We need a cross member for the base frame of a children's stand-on toy. It joins two side rails, 25 mm deep, whose inner faces are 331 mm apart, and lies flush with them above and below. The same part serves in two places.

- **Under the deck:** up to 600 N may land on its middle.
- **At the front:** two 25 mm square legs stand on it, 135 mm either side of the middle. A pull on the handholds twists it with 77 N m at each leg.

At the front, a moulded cover rests on top at the middle. A 3.9 mm tapping screw with a 7.4 mm head must reach it from below. Two cable clips with the same screws sit on the rear face, 20 mm right and 80 mm left of the middle. Use is indoors and on dry paving. 20,000 a year.

Twist and bending both favour a closed section, and the legs need a flat top to be welded to. So this is 25 × 25 × 1.5 mm S235 square tube, sawn to 331 mm to butt between the rails.

At the front each leg's 77 N m runs to the nearer rail as torsion: 77,000 / (2 × 552 × 1.5) = 46 MPa. Under the deck, 600 N at mid-span gives about 50 N m, or roughly 70 MPa where the holes weaken the section.

Those holes take the cover's screw. A 10 mm hole in the lower wall passes head and driver, and a 4.5 mm hole in the upper wall lets the head bear there. Two 3.1 mm pilots in the rear wall take the clip screws. All are drilled in one jig. The deck position leaves them unused, which is simpler than keeping two tubes apart.

The part in CadQuery (millimetres):

```python
"""Cross tube, drawn along z about its middle. As fitted, +z points to the right, +y up and -x to the rear: REAR drills the lower wall, FRONT the upper and LEFT the rear one."""

import cadquery as cq

TUBE, TUBE_WALL, TUBE_R = 25, 1.5, 2.5
HALF = TUBE / 2
RAIL_X = 178
BASE_CLIP_X = (20, -80)
STEEL_PILOT = 3.1
CROSS_X = RAIL_X - HALF

bore = (
    cq.Workplane("XY")
    .box(TUBE - 2 * TUBE_WALL, TUBE - 2 * TUBE_WALL, 2 * CROSS_X)
    .edges("|Z")
    .fillet(TUBE_R - TUBE_WALL)
)
tube = cq.Workplane("XY").box(TUBE, TUBE, 2 * CROSS_X).edges("|Z").fillet(TUBE_R).cut(bore)

REAR = cq.Workplane("XZ").circle(10 / 2).extrude(HALF)
FRONT = cq.Workplane("XZ").circle(4.5 / 2).extrude(-HALF)
LEFT = cq.Workplane("YZ").pushPoints([(0, x) for x in BASE_CLIP_X]).circle(STEEL_PILOT / 2).extrude(-HALF)

result = tube.cut(REAR).cut(FRONT).cut(LEFT)
```
